The swing drive of a palletizing robot needs a gear that carries the motor's torque to the hollow input of a reducer, at up to 742 rpm and 260 N m, in grease. The motor's pinion has 24 teeth of module 2.5 and its axis lies 160 mm away; measured from the input's flange face, its teeth reach from 2 mm below to 26 mm above, and the cast roof of the gear room hangs 32 mm above. The flange offers a spigot of 125.96 mm, 8 mm high, and eight M8 threads on a 156 mm circle; the axes may stray a little, so the mesh needs 0.2 mm of backlash, and 1,000 gears are wanted a year.

The centre distance and the pinion settle the teeth: 2 × 160 − 60 = 260 mm of pitch diameter, so 104 teeth. I make them 24 mm wide, which keeps them inside the pinion's 28 mm with 2 mm over at each end. At the peak the tooth force is 260 / 0.13 = 2,000 N, about 76 MPa at the root, which is light for hobbed and hardened 16MnCr5. Each tooth is thinned by 0.1 mm, half of the backlash.

The bore of 126 mm centres on the spigot. Screw heads on a flat 24 mm face would reach 32 mm and touch the roof. So the middle is turned down to a 15 mm web, and the 8 mm heads sit in a recess 9 mm deep. The recess widens from 216 to 224 mm and still leaves about 15 mm of rim under the teeth.

CAD program (CadQuery, mm):

```python
"""Centre gear."""

import math
import cadquery as cq

CLEAR = {8: 9}

SWING_BACKLASH = 0.08  # modules: it leaves room for the play of the swing motor and the reducer in their milled seats
MODULE, TEETH, WIDTH, BORE = 2.5, 104, 24, 126
THINNING = SWING_BACKLASH * MODULE / 2
WEB = WIDTH - 9


def polar(r, angle):
    return r * math.cos(math.radians(angle)), r * math.sin(math.radians(angle))


def tooth_half_angle(module, teeth, r, thinning):
    """Half the angle, in degrees, that an involute tooth of 20 degrees takes up at radius r."""
    involute = lambda a: math.tan(a) - a
    pitch_r, pressure = module * teeth / 2, math.radians(20)
    base_r = pitch_r * math.cos(pressure)
    return math.degrees((math.pi * module / 2 - thinning) / (2 * pitch_r) + involute(pressure) - involute(math.acos(min(base_r / r, 1))))


def teeth_outline(module, teeth, thinning):
    """The outline of a spur gear, with a tooth on +x; each flank is two arcs through points of the involute."""
    root, tip = module * (teeth / 2 - 1.25), module * (teeth / 2 + 1)
    flank = [(r, tooth_half_angle(module, teeth, r, thinning)) for r in (root + share * (tip - root) for share in (0, 0.12, 0.3, 0.65, 1))]
    step, foot = 360 / teeth, flank[0][1]
    outline = cq.Workplane("XY").moveTo(*polar(root, -foot))
    for a in (k * step for k in range(teeth)):
        rise = [polar(r, a - half) for r, half in flank]
        fall = [polar(r, a + half) for r, half in reversed(flank)]
        outline = (
            outline
            .threePointArc(rise[1], rise[2])
            .threePointArc(rise[3], rise[4])
            .threePointArc(polar(tip, a), fall[0])
            .threePointArc(fall[1], fall[2])
            .threePointArc(fall[3], fall[4])
            .threePointArc(polar(root, a + step / 2), polar(root, a + step - foot))
        )
    return outline.close()


def plain_bore(d, length):
    return [(d / 2 + 0.5, 0), (d / 2, 0.5), (d / 2, length - 0.5), (d / 2 + 0.5, length)]


inside = (
    cq.Workplane("XZ")
    .polyline([(0, 0), *plain_bore(BORE, WEB), (108, WEB), (112, WIDTH), (0, WIDTH)])
    .close()
    .revolve(360, (0, 0, 0), (0, 1, 0))
)
screws = cq.Workplane("XY").polarArray(156 / 2, 180 / 8, 360, 8).circle(CLEAR[8] / 2).extrude(WEB)

result = teeth_outline(MODULE, TEETH, THINNING).extrude(WIDTH).cut(inside).cut(screws)
```
